A servo motor's stator has twelve separate teeth-and-coil positions, 30° apart, and needs a laminated ring round them to close the flux path and hold the core in its housing. From the shaft's axis, the coil formers reach 24.1 mm. The teeth end at 24.15 mm in dovetails 3 mm wide at the neck and 3.7 mm at the tip, which lies at 25.2 mm. Outside is an aluminium bore of 54 H6 that warms from 20 to 110 °C; retaining compound is used in that joint too. The ring slides on along the axis and must then be turned to a known angle by the assembly fixtures. Between teeth it carries 0.1 mWb at 400 Hz over a 29 mm stack, and it passes 2.5 N m to the housing. Yearly output is 20,000 motors.

The ring sees the full 400 Hz, so I use 0.35 mm M270-35A, 83 sheets to a stack, stamped in a progressive die from strip with bonding varnish.

The outside is 54.08 mm, allowed from 54.07 to 54.15 mm because the blank grows as the die wears. In the H6 bore it is at least 0.05 mm tight at 20 °C. Aluminium outgrows steel by just under 0.05 mm on this diameter over 90 K, so the smallest fit is almost used up when hot, and the retaining compound matters.

Inside are twelve flats at 24.2 mm, just clear of the formers. Between the teeth the ring is thinnest at the corners of the flats, 2.0 mm, where the flux density is 0.1 mWb / (2.0 × 29.05 mm) = 1.7 T. The dovetail grooves have 0.05 mm of play at the floor and 0.03 mm on each flank, so the ring slides on without scraping. A 1.4 mm round notch in the rim takes the fixtures' key.

The part in OpenSCAD (millimetres):

```openscad
// Stator yoke.

$fn = 360;

SLOTS = 12;
STATOR_D = 54;
SHRINK_FIT = 0.08;  // 80 K of warming takes 0.04 of it
SHEET_T = 0.35;
YOKE_X = 24.2;
DOVETAIL = [3, 3.7, 1];  // neck, tip, depth
DOVETAIL_PLAY = 0.05;
TOOTH_ANGLES = [for (k = [0 : SLOTS - 1]) 360 / SLOTS * (k + 0.5)];
NOTCH_D = 1.4;  // in the yoke's rim, for the key of the stacking and shrinking fixtures
NOTCH_ANGLE = 45;
eps = 0.01;

module dovetail(play) {
    neck = DOVETAIL[0] / 2 + play;
    tip = DOVETAIL[1] / 2 + play;
    end = YOKE_X + DOVETAIL[2] + play;
    polygon([
        [YOKE_X - eps, -neck], [YOKE_X, -neck], [end, -tip],
        [end, tip], [YOKE_X, neck], [YOKE_X - eps, neck]
    ]);
}

module yoke() {
    linear_extrude(SHEET_T)
        difference() {
            circle(d = STATOR_D + SHRINK_FIT);
            circle(YOKE_X / cos(180 / SLOTS), $fn = SLOTS);
            for (angle = TOOTH_ANGLES)
                rotate(angle) dovetail(DOVETAIL_PLAY);
            rotate(NOTCH_ANGLE) translate([STATOR_D / 2, 0]) circle(d = NOTCH_D);
        }
}

yoke();
```
